This shaft takes roll drive round a right angle, to or from a spur gear; each wrist holds two, so 3,000 are needed a year. All heights count from the point where the two bevel axes cross. The mating bevel has 18 teeth, module 2.5, 25° pressure angle and a 20° left-hand spiral. Two angular-contact bearings, 20 × 42 × 12 mm, start at 33 and 86 mm, with a loose spacer between them. The spur gear's hub fills 98 to 114 mm and has a 20 mm bore with a 6 mm keyway. An M20×1 nut, 6 mm wide, clamps the stack. The shaft turns at up to 3,560 rpm in soft grease and carries 6.1 N·m. It is fitted already in its bearing carrier, whose body fills a 50 mm bore, so its head must pass through that bore first.

Bevel and shaft are one piece, because a keyed bevel on a 20 mm seat would leave little metal under 18 teeth. The head has 18 teeth with a right-hand spiral to suit its mate. It is 47.6 mm across, so it passes the 50 mm bore.

Behind the head, a 26 mm collar ends at 33 mm and locates the first bearing. That seat is ground 0.01 mm over 20 mm and grips the ring. The rest is 0.01 mm under, so the nut can slide the second ring against the spacer and set the preload. A 6 × 12 mm key seat, 3.5 mm deep, drives the spur gear. The thread runs to 121 mm behind a relief groove.

Under the key seat 16.5 mm remains, and 6.1 N·m gives only about 7 MPa in torsion; the bearings set the diameter. The blank is turned, its teeth milled, then it is carburised for hard flanks, superfinished and ground on the seats. The thread is masked from the carbon, because a hard case would make its 0.6 mm deep turns brittle.

The part in CadQuery (millimetres):

```python
"""Cross shaft."""

import math
import cadquery as cq

LEAD = 0.5  # lead-in chamfer
BEARING_FIT = 0.01

BEVEL_MODULE, BEVEL_PRESSURE_ANGLE, SPIRAL_ANGLE, BEVEL_THINNING, CROWN = 2.5, 25, 20, 0.08, 0.015  # crown: off each flank at toe and heel
BEVEL_TIP, BEVEL_FOOT, BEVEL_ROOT = 0.85, -0.7, -1.04  # in modules above the pitch cone; the root is fully rounded
RIGHT_HAND = 1
BEVEL_TEETH, BEVEL_FACE, BEVEL_BACK = 18, 16, 26
SPUR_Z = 100
SPUR_W = 14
B7004 = (20, 42, 12)
CROSS_NUT = (20, 32, 6, 1)
CROSS_BEARINGS = (33, 86)
CROSS_NUT_Z = SPUR_Z + SPUR_W
CROSS_KEY, CROSS_KEY_Z = (6, 12), 105.5
KEY_SEAT = {5: 3, 6: 3.5}  # DIN 6885, depth in the shaft
CROSS_SEAT_END = CROSS_BEARINGS[0] + B7004[2]
CROSS_END = 121
SHOULDER_R, SHOULDER_FILLET = 13, 1
GROOVE_R = 18.4 / 2

PITCH_R = BEVEL_MODULE * BEVEL_TEETH / 2


def journal(bearing, pressed=False):
    return bearing[0] + (BEARING_FIT if pressed else -BEARING_FIT)  # k5, g5


def turned():
    """The turned blank with its nut groove."""
    rise = BEVEL_TIP * BEVEL_MODULE * math.sqrt(0.5)
    slope, land_r = (PITCH_R + rise) / (PITCH_R - rise), PITCH_R + 1.3
    seat_r, journal_r, nut_r = journal(B7004, True) / 2, journal(B7004) / 2, CROSS_NUT[0] / 2
    return (
        cq.Workplane("XZ")
        .moveTo(0, BEVEL_FACE)
        # front face, tip cone, a land, back cone
        .lineTo(BEVEL_FACE * slope, BEVEL_FACE)
        .lineTo(land_r, land_r / slope)
        .lineTo(land_r, 2 * PITCH_R - land_r)
        .lineTo(2 * PITCH_R - BEVEL_BACK, BEVEL_BACK)
        # shoulder
        .lineTo(SHOULDER_R + SHOULDER_FILLET, BEVEL_BACK)
        .tangentArcPoint((SHOULDER_R, BEVEL_BACK + SHOULDER_FILLET), relative=False)
        .lineTo(SHOULDER_R, CROSS_BEARINGS[0] - LEAD)
        .lineTo(SHOULDER_R - LEAD, CROSS_BEARINGS[0])
        # bearing seat and journal
        .lineTo(seat_r, CROSS_BEARINGS[0])
        .lineTo(seat_r, CROSS_SEAT_END)
        .lineTo(journal_r, CROSS_SEAT_END)
        .lineTo(journal_r, CROSS_NUT_Z - 1)
        # groove and nut thread
        .lineTo(GROOVE_R, CROSS_NUT_Z - 1)
        .lineTo(GROOVE_R, CROSS_NUT_Z + 1)
        .lineTo(nut_r, CROSS_NUT_Z + 1)
        .lineTo(nut_r, CROSS_END - LEAD)
        .lineTo(nut_r - LEAD, CROSS_END)
        .lineTo(0, CROSS_END)
        .close()
        .revolve(360, (0, 0, 0), (0, 1, 0))
    )


def spherical_involute(slope):
    base = math.asin(math.sqrt(0.5) * math.cos(math.radians(BEVEL_PRESSURE_ANGLE)))
    return math.acos(math.cos(slope) / math.cos(base)) / math.sin(base) - math.acos(math.tan(base) / math.tan(slope))


def spiral_turn(hand, size):
    return hand * math.sqrt(2) * math.tan(math.radians(SPIRAL_ANGLE)) * math.log(size)


def crowning(size):
    middle_size = 0.5 + BEVEL_FACE / (BEVEL_MODULE * BEVEL_TEETH)
    return CROWN * ((size - middle_size) / (1 - middle_size)) ** 2


def bevel_wall(hand, size):
    """Closed outline of the gap whose heel lies on +X, square to the pitch cone at size times the cone distance."""
    cone = PITCH_R * math.sqrt(2)
    half_gap = (math.pi * BEVEL_MODULE / 4 + BEVEL_THINNING / 2 + crowning(size)) / PITCH_R

    def ray(slope, turn, reach):
        turn += spiral_turn(hand, reach)
        return cq.Vector(math.sin(slope) * math.cos(turn), math.sin(slope) * math.sin(turn), math.cos(slope))

    def spot(height, side):
        slope, reach = math.pi / 4 + math.atan(height * BEVEL_MODULE / cone), size
        turn = side and side * (half_gap + spherical_involute(slope) - spherical_involute(math.pi / 4))
        for _ in range(3):
            way = ray(slope, turn, reach)
            reach = size / way.dot(ray(math.pi / 4, 0, size))
        return way * (reach * cone)

    heights = [BEVEL_FOOT + (BEVEL_TIP + 0.2 - BEVEL_FOOT) * k / 3 for k in range(4)]
    down, up = (
        cq.Edge.makeSpline([spot(h, side) for h in heights[::side]], parameters=[0, 1, 2, 3]) for side in (-1, 1)
    )
    root = cq.Edge.makeThreePointArc(down.endPoint(), spot(BEVEL_ROOT, 0), up.startPoint())
    top = cq.Edge.makeLine(up.endPoint(), down.startPoint())
    return cq.Wire.assembleEdges([down, root, up, top])


def bevel_gaps(hand):
    # a 20 degree spiral that an end mill reaches, superfinished after hardening, where a generator would cut 35 and lap the pairs
    gap = cq.Solid.makeLoft([bevel_wall(hand, size) for size in (0.6, 0.75, 0.9, 1.05)])
    return cq.Compound.makeCompound(
        [gap.rotate(cq.Vector(0, 0, 0), cq.Vector(0, 0, 1), k * 360 / BEVEL_TEETH) for k in range(BEVEL_TEETH)]
    )


key_width, key_length = CROSS_KEY
keyway = (
    cq.Workplane("YZ", origin=(B7004[0] / 2 - KEY_SEAT[key_width], 0, CROSS_KEY_Z))
    .slot2D(key_length, key_width, 90)
    .extrude(key_width)
)

result = turned().cut(bevel_gaps(RIGHT_HAND)).cut(keyway)
```
